- One of a pair that turns a gripper head through 100 degrees, from level to on edge, when an air cylinder pushes it down.
- Datum: pivot axis, a 16 mm pin. The cylinder's pin, also 16 mm, is 57 mm in front and 58 mm above with the head level.
- The pair stands 34 mm apart, astride the pivot's eye. The pins can span 44 to 48 mm over both.
- The head hangs from two 40 mm square steel tubes with 2 mm walls, side by side, 80 mm wide together, centred under the pivot with their tops 62 mm below it. The crank is welded to them.
- The cylinder pushes with up to 3.5 kN for the pair.
- Room: a fixed box has its underside 62 mm above the pivot, from 19 to 111 mm behind it. The tilted head passes beneath.
- 120 a year.

The crank ties the cylinder's pin, the pivot and two thin tubes together in one plane, so a laser-cut plate does it. I choose 6 mm S235; the pair is then 46 mm over all. If the head jams at the longest lever, each crank sees 1.76 kN × 81 mm = 143 N·m. Below the pivot the plate is about 64 mm wide, which gives 35 MPa; the arm just above it sees about 40.

A weld across the tube tops alone would peel their thin walls. The plate therefore straddles both tubes, with an ear 37 mm down each outer wall and 0.2 mm of room for fitting.

The ears taper from 8 to 2.5 mm. At full tilt the rear one lies just under the box and clears it by nearly 3 mm; with parallel sides it would strike. The laser cuts the pin holes at 15.5 mm, and both cranks are reamed in line to the drawn 16 mm after welding, so the pins run free.

The model, in OpenSCAD:

```openscad
// Crank.

$fn = 96;

WELD_GAP = 0.2;
TILT_Z = 180;
CRANK = [57, 58];
PIN_D = 16;
CRANK_T = 6;
CRANK_EAR = [8, 2.5, 37];  // widths at root and tip, and length; the taper passes under the control box at full tilt
GUIDE = 40;
SLIDE_Z = 98;
eps = 0.01;

function xy(p) = [p.x, p.y];
function unit(v) = v / norm(v);

// The arc of radius r that rounds corner p between its neighbours a and b.
function corner(a, p, b, r) =
    let (
        u = unit(a - p),
        v = unit(b - p),
        half = acos(u * v) / 2,
        centre = p + unit(u + v) * r / sin(half),
        start = p + u * r / tan(half) - centre,
        from = atan2(start.y, start.x),
        sweep = (cross(u, v) < 0 ? 1 : -1) * (180 - 2 * half),
        steps = max(2, ceil($fn * abs(sweep) / 360))
    )
    [for (i = [0 : steps])
        let (t = from + sweep * i / steps)
        centre + r * [cos(t), sin(t)]];

// A closed outline through [x, y, corner radius].
module outline(points) {
    n = len(points);
    polygon([for (i = [0 : n - 1])
        let (p = points[i])
        each p[2] == 0
            ? [xy(p)]
            : corner(xy(points[(i + n - 1) % n]), xy(p), xy(points[(i + 1) % n]), p[2])]);
}

module holes(d, depth, points) {
    for (p = points)
        translate([p.x, p.y, -eps])
            cylinder(d = d, h = depth + 2 * eps);
}

// Straddles both guide tubes, and is welded across their tops and down their outer walls.
module crank() {
    root = CRANK_EAR[0];
    tip = CRANK_EAR[1];
    length = CRANK_EAR[2];
    low = SLIDE_Z + GUIDE / 2 - TILT_Z;
    side = GUIDE + WELD_GAP;
    ear = [
        [side, low, 2],
        [side, low - length, 0],
        [side + tip, low - length, 1],
        [side + root, low, 20]
    ];
    far_ear = [for (i = [len(ear) - 1 : -1 : 0]) [-ear[i].x, ear[i].y, ear[i][2]]];

    difference() {
        linear_extrude(CRANK_T)
            outline(concat(far_ear, ear, [
                [35, -5, 20],
                [CRANK.x + 29, CRANK.y + 2, 17],
                [CRANK.x + 2, CRANK.y + 29, 17],
                [-20, 10, 18]
            ]));
        holes(PIN_D, CRANK_T, [[0, 0], CRANK]);
    }
}

crank();
```
